Tie rods keep a palletizing robot's tool level, and each rod end swings on an overhung pin. The same pin must suit all four ends.

Measured from the outer face of the boss that holds it, inward:
- The boss is 65 long, with a bore of 50 and a face at least 104 across. Three of the four bosses are aluminium.
- The rod's cover starts at 67. In it sits a rubbing lip seal for a 50 shaft, from 68.5 to 75.5.
- Two taper roller bearings, bore 40 and 19 wide each, lie from 78.5 to 116.5. Their inner rings slide on and are clamped from the free end by a plate with an M10 screw. The first ring needs a shoulder of 46.
- Load: 9 kN across the pin, at the middle of the bearings; it reverses.
- Dusty halls. We can induction-harden but not quench. 600 a year.

The pin is held at one end only, so bending comes first. At the journal's root 9 kN x 19 mm on a 40 mm section gives 27 MPa; at the boss's face 9 kN x 32.5 mm on 50 mm gives 24 MPa. 42CrMo4 takes that easily in both directions.

It is turned and drilled soft, induction-hardened where the seal rubs, and ground on shank and journal. The 50 mm shank fills the boss and runs on as the seal's land. A cone of 25° joins it to the 46 mm shoulder, so the lip slides up without being cut.

The journal is 37 mm long, 1 mm less than the two rings, so the end plate clamps them and not the pin. A head of 102 x 8 mm takes six countersunk M6 screws on a 76 mm circle. They hold the pin in the boss, and nothing stands proud.

The part in CadQuery (millimetres):

```python
"""Rod pin."""

import math
import cadquery as cq

FIT = 0.03  # comes off pins and spigots
SLIP = 0.02  # comes off a journal whose cones slide on and are clamped by an end plate, g6
GAP = 2  # between a seal cover and what it turns beside
SPIGOT, SHIM = 3, 0.5  # of a bearing cover; the shim under it is picked from 0.1 to 1 for a preload of 0.04
CUP = SPIGOT + SHIM  # a cup's back lies so far under the face of its eye
END_GAP = 1  # a pin ends so far short of its end plate, which then clamps the cones
PITCH = {3: 0.5, 4: 0.7, 5: 0.8, 6: 1, 8: 1.25, 10: 1.5, 12: 1.75, 16: 2, 20: 2.5}
CLEAR = {3: 3.4, 4: 4.5, 5: 5.5, 6: 6.6, 8: 9, 10: 11, 12: 13.5, 16: 17.5, 20: 22}
SUNK_HEAD = 2.24  # times the thread

SHAFT_SCREW = 10

# Taper roller bearing 32008, with the shoulder that its cone bears on, and the shank for its lip seal
BORE, WIDTH, CONE = 40, 19, 19
SHOULDER, SHANK = 46, 50
SETBACK = WIDTH - CONE  # from the cup's back to the cone's small face

COVER = 8  # flange of a seal cover, and head of a pin
LEAD_IN = 25  # degrees: a cone to DIN 3760 leads each lip from a cone's shoulder on to its land
SMALL_CARRIER = 65
SMALL_COVER = 102
RING_D, RING_COUNT, RING_SCREW = 76, 6, 6  # circle of screws in the head

# z = 0 lies on the outside of the boss that carries the pin
shoulder = -SMALL_CARRIER - GAP - COVER - CUP - SETBACK
end = shoulder - 2 * CONE + END_GAP
journal_r = (BORE - SLIP) / 2
land_r = (SHANK - FIT) / 2
length = round((SHANK - SHOULDER) / 2 / math.tan(math.radians(LEAD_IN)), 1)

# Journal, lead-in cone and seal land
shank = (
    cq.Workplane("XZ")
    .polyline([
        (0, end),
        (journal_r, end),
        (journal_r, shoulder),
        (SHOULDER / 2, shoulder),
        (land_r, shoulder + length),
        (land_r, 0),
        (0, 0),
    ])
    .close()
    .revolve(360, (0, 0, 0), (0, 1, 0))
    .faces("<Z").edges().chamfer(1)
)

# Head, with its countersunk screw holes
pin = (
    cq.Workplane("XY")
    .circle(SMALL_COVER / 2)
    .extrude(COVER)
    .faces("<Z").edges().chamfer(0.5)
    .faces(">Z").edges().chamfer(1.5)
    .union(shank)
    .faces(">Z").workplane(origin=(0, 0, COVER))
    .polarArray(RING_D / 2, 0, 360, RING_COUNT)
    .cskHole(CLEAR[RING_SCREW], SUNK_HEAD * RING_SCREW, 90)
)

# Tapped hole for the end plate's screw
pitch = PITCH[SHAFT_SCREW]
depth = 22
drilled = depth + math.ceil(3 * pitch)
core = round(SHAFT_SCREW - pitch + 0.01, 1)
tapped = (
    cq.Workplane("XZ", origin=(0, 0, end))
    .polyline([
        (0, 0),
        (SHAFT_SCREW / 2, 0),
        (SHAFT_SCREW / 2, depth),
        (core / 2, depth),
        (core / 2, drilled),
        (0, drilled + 0.3 * core),
    ])
    .close()
    .revolve(360, (0, 0, 0), (0, 1, 0))
)

result = pin.cut(tapped)
```
